A camera pod tilts between two printed plastic arms on two pivots. Printed holes are too rough to seat a bearing or to seal against, and this part makes up for that. Depths count from the arm's face.
- Hole in the arm: 22.3 mm across, 9 deep.
- Bearing: 10 x 19 x 5, from depth 4 to 9; its outer ring must not creep.
- Seal: a greased O-ring of 1.5 cord in the pivot's groove, which is 16.4 across at the bottom and runs from depth 1 to 2.9. It turns through half a circle, and wants 10 to 20% squeeze.
- The pivot's flange, 18.7 across, turns in front of the bearing.
- Load: a pod of less than 0.2 kg, and splashes.
- 160 a year.

One straight bore can serve both jobs. At 18.985 it grips the 19 mm bearing lightly, and it leaves the O-ring (18.985 - 16.4) / 2 = 1.29 for its 1.5 cord, a squeeze of 14%. The pivot's flange keeps 0.14 of air all round.

I turn the sleeve from aluminium tube and bore it in one chucking, so that bearing and seal share one axis and one smooth surface. Anodising protects it from the wet.

Outside it is 22 across and 9 long, which leaves 0.15 all round in the printed hole. Epoxy fills that gap while a mandrel holds both sleeves in line, so the print's errors don't reach the bearings. The mouth opens by 0.5 over the first 1 mm. This lead-in guides the bearing in, and then the O-ring, and it ends where the ring's groove begins.

CAD program (CadQuery, mm):

```python
"""Tilt sleeve. Gives bearing and O-ring a bored seat in the printed arm."""

import cadquery as cq

SEAT_FIT = 0.015  # N7, off the seat
LEAD_IN = 0.5
TILT_BEARING, TILT_BEARING_IN = (10, 19, 5), 4  # 6800
SLEEVE_D, SLEEVE_L = 22, TILT_BEARING_IN + TILT_BEARING[2]


def section(points, plane="XZ"):
    """A half section of (radius, height) points, to revolve."""
    return cq.Workplane(plane).polyline(points).close()


r, outer, c = (TILT_BEARING[1] - SEAT_FIT) / 2, SLEEVE_D / 2, LEAD_IN
sleeve = section(
    [(r + c, 0), (outer, 0), (outer, SLEEVE_L - c), (outer - c, SLEEVE_L), (r, SLEEVE_L), (r, 1)]
).revolve(360, (0, 0, 0), (0, 1, 0))

result = sleeve
```
